- The moving half of a spectacle hinge, soldered inside the right-hand side arm. Seen from the front, outboard is to the right.
- Datum: the hinge axis, upright, at the middle of the fixed tongue. The tongue is 1.48 mm high with a round end of 1.5 mm radius. Its thicker foot begins 1.9 mm ahead of the axis.
- The arm's flat inner face is 1.9 mm outboard. It runs from 4 mm ahead of the axis to well behind it, and from 2.1 mm below the datum to 1.7 mm above. Higher up, the arm steps 0.6 mm inboard; its top edge is 4.1 mm above the datum.
- Screw from above: M1.4 × 0.3, 3.6 mm long, head 2 mm across and 0.7 mm high. Tightening it must grip the tongue and hold the arm by friction.
- When open, the arm points 7° outboard of the tongue's line. The arm swings up to 88° inward.
- Load: 210 N forward pull from the tongue when the arm is forced open.
- 3,000 a year, in sweat.

To grip the tongue from both sides, this half is a fork. Its slot is 1.5 mm high and runs 1.7 mm behind the axis, 0.2 mm past the tongue's round end. The screw runs free through the 1 mm upper eye and threads into the 1.3 mm lower one, with about four pitches, so tightening pulls both eyes onto the tongue. The upper eye has a seat 2.1 mm across and 0.4 mm deep, which sinks the head partway. The screw's tip then ends 0.2 mm below the fork.

The eyes are 3 mm across, and their round ends stay 0.4 mm clear of the tongue's foot. Their square outboard side comes nearer, to 0.2 mm when the arm is open. A foot 1.3 mm thick and 5.3 mm long lies against the arm. Less the slot, it offers 15 mm² of solder, and 210 N shears that at about 14 MPa. The pull also acts 1.9 mm inboard of the solder, and this moment of 400 N·mm peels the foot's rear end at about 26 MPa. Silver solder bears both with ample reserve. An inside radius of 0.8 mm lets a cutter form the corner.

I mill it from nickel silver bar, then slit, drill and tap it. It needs no dies.

The model, in OpenSCAD:

```openscad
// Right temple hinge. Two eyes on a foot: the upper one is counterbored, the lower one threaded.

$fn = 96;

SCREW = [1.4, 0.3, 3.6, 2, 0.7]; // its rounded tip stands just proud under the hinge
CLEAR_D = 1.5;
BARREL_D = 3;
FORK_FOOT_L = 5.3;
EYE_T = 1;
SLOT_W = 1.5;
TAPPED_EYE_T = 1.3;
SLOT_Y = 1.7;
SEAT_D = 2.1;
SEAT_DEPTH = 0.4;
FORK_TOP = EYE_T + SLOT_W / 2;
FORK_H = EYE_T + SLOT_W + TAPPED_EYE_T;
FORK_FOOT_T = 1.3;
HINGE_R = 0.8;
BLADE_X = 1.9;

barrel_r = BARREL_D / 2;
foot_x = BLADE_X - FORK_FOOT_T;
eps = 0.01;

module profile() {
    // fillet where the foot meets the barrel
    offset(r = -HINGE_R) offset(delta = HINGE_R) union() {
        circle(r = barrel_r);
        translate([0, -barrel_r]) square([BLADE_X, barrel_r]);
        translate([foot_x, -barrel_r]) square([FORK_FOOT_T, FORK_FOOT_L]);
    }
}

module slot() {
    translate([0, SLOT_Y - BARREL_D, 0])
        cube([2 * BARREL_D, 2 * BARREL_D, SLOT_W], center = true);
}

module screw_hole() {
    translate([0, 0, FORK_TOP - SEAT_DEPTH])
        cylinder(d = SEAT_D, h = SEAT_DEPTH + eps);
    cylinder(d = CLEAR_D, h = FORK_TOP);
    translate([0, 0, FORK_TOP - FORK_H - eps])
        cylinder(d = SCREW[0], h = FORK_H);
}

module hinge() {
    difference() {
        translate([0, 0, FORK_TOP - FORK_H])
            linear_extrude(height = FORK_H) profile();
        slot();
        screw_hole();
    }
}

hinge();
```
